- Keeps fingers off four contacts that stay live at up to 690 V while the case is open, yet lets knife blades reach them.
- Datum: centre of the case's back; x along, y up, z forward; mm.
- Sits on the carrier's walls at z 38. Screws, 3.5 mm, at x -95, y ±66 and x -20, y ±88.
- Contacts: x -132 at y 36, 0 and -36; x -30 at y 67. Each is 18 long and reaches z 67.4.
- Blades: 18 x 3, turning edgewise about x 216, z 107; tips at z 51 when shut.
- Walls of the moving fuse plate come down to z 76, fuses at x -85 to -35, y -50.5 to 50.5, to z 47.
- A neighbouring shield starts at x -8.5.
- Bracket recesses in the case take up x -200 to -122 beyond y ±60.5, up to z 55.
- Test finger: 12 mm.
- Warm, closed case. One per unit, 10,000 a year.

The lid can be low under the fuses but must rise over the contacts. It is therefore a 2.4 mm plate at z 38 with two hoods up to z 74, which leaves 2 mm under the fuse plate's walls. Inner walls give each contact its own cell.

Each slot is 6 mm wide, so a 12 mm finger cannot enter and a 3 mm blade has 1.5 mm at each side. The slots are 26 mm long because the blades come in on an arc. As a tip passes the hood at the x -30 contact, it is about 4 mm further from the hinge than when shut. The slots are therefore also shifted 2 mm that way. A 1.4 mm chamfer leads the blades in.

Glass-filled flame-retardant PA6 stands the warmth beside the contacts. The shape is a straight-pull injection moulding with no undercut.

The part in build123d (millimetres):

```python
"""Supply shield."""

from math import radians, tan
from build123d import *

RIB = 2.4
PLAY = 0.3
DRAFT = 0.6
SLOPE = tan(radians(DRAFT))
FAR = 250
CUT, KEEP = Mode.SUBTRACT, Mode.INTERSECT
SIDES = (1, -1)
EDGE_R = 2
POLE, FUSE_X, REACH = 36, -60, 72
SUPPLY_X = FUSE_X - REACH
NEUTRAL_X = -30
OUTER_Y = 67
LANE_WALLS = (*[k * POLE for k in (-1.5, -0.5, 0.5, 1.5)], 2 * OUTER_Y - 1.5 * POLE)
BAR_T = 3
JAW_W = 18
CRANK_IN = (-108, -82)
LINK_SCREW_X = sum(CRANK_IN) / 2
LANE_TOP = 38
HOOD_TOP = 74
HOOD_HALF = 20
DECK_LEFT, DECK_STEP, DECK_RIGHT, DECK_NARROW, DECK_HALF, SHIELD_SPLIT = -155, -118, 96, 58, 92, -8.5
CLEAR = 3.7
SUPPLY_POSTS = [(x, s * y) for x, y in ((LINK_SCREW_X, 66), (-20, 88)) for s in SIDES]


def shape(points, r=0):
    """A polygon with rounded corners."""
    turn = sum(a[0] * b[1] - a[1] * b[0] for a, b in zip(points, [*points[1:], points[0]]))
    with BuildSketch() as sketch:
        Polygon(*(points if turn > 0 else points[::-1]), align=None)
        if r:
            fillet(sketch.vertices(), r)
    return sketch.sketch


def rect(x0, x1, y0, y1, r=0):
    return shape([(x0, y0), (x1, y0), (x1, y1), (x0, y1)], r)


def centred(x, y, half_x, half_y, r=0):
    return rect(x - half_x, x + half_x, y - half_y, y + half_y, r)


def both(points):
    """The points, then their mirror images below the X axis."""
    return [*points, *[(x, -y) for x, y in reversed(points)]]


def grown(sketch, amount):
    with BuildSketch() as result:
        add(sketch)
        if amount:
            offset(amount=amount)
    return result.sketch


def drafted(sketch, z0, z1, mode=Mode.ADD, grow=0):
    """Extrudes the sketch from z0 to z1, narrowing by the draft."""
    return loft([grown(sketch, grow - abs(z - z0) * SLOPE).moved(Pos(Z=z)) for z in (z0, z1)], ruled=True, mode=mode)


def rounds(points, d, z0, z1, mode=Mode.ADD):
    with Locations([(x, y, (z0 + z1) / 2) for x, y in points]):
        Cylinder(d / 2, abs(z1 - z0), mode=mode)


def deck_line():
    return shape(both([(DECK_RIGHT, DECK_HALF), (DECK_STEP, DECK_HALF), (DECK_STEP, DECK_NARROW), (DECK_LEFT, DECK_NARROW)]), 3)


SUPPLY_HOODS = [(SUPPLY_X, LANE_WALLS[:4]), (NEUTRAL_X, LANE_WALLS[3:])]


def hood_line(x, walls):
    return rect(x - HOOD_HALF, x + HOOD_HALF, walls[0] - 1.5, walls[-1] + 1.5, 4)


x0 = -FAR
x1 = SHIELD_SPLIT - PLAY
z = LANE_TOP
hoods = SUPPLY_HOODS
screws = SUPPLY_POSTS

with BuildPart() as part:
    with BuildSketch(mode=Mode.PRIVATE) as lid:
        add(deck_line())
        add(rect(x0, x1, -FAR, FAR), mode=KEEP)
    drafted(lid.sketch, z, z + RIB)
    for hood in hoods:
        drafted(hood_line(*hood), z, HOOD_TOP)
    fillet(part.edges().group_by(Axis.Z)[-1], EDGE_R)
    for x, walls in hoods:
        for y0, y1 in zip(walls, walls[1:]):
            drafted(hood_line(x, (y0, y1)), z, HOOD_TOP - RIB, CUT, grow=-RIB)
            drafted(centred(x - 2, (y0 + y1) / 2, JAW_W / 2 + 4, BAR_T, 1), HOOD_TOP, HOOD_TOP - RIB, CUT)
    tops = part.faces().group_by(Axis.Z)[-1]
    chamfer([edge for top in tops for wire in top.inner_wires() for edge in wire.edges()], 1.4)  # leads the blades in
    rounds(screws, CLEAR, z, HOOD_TOP, CUT)

result = part.part
```
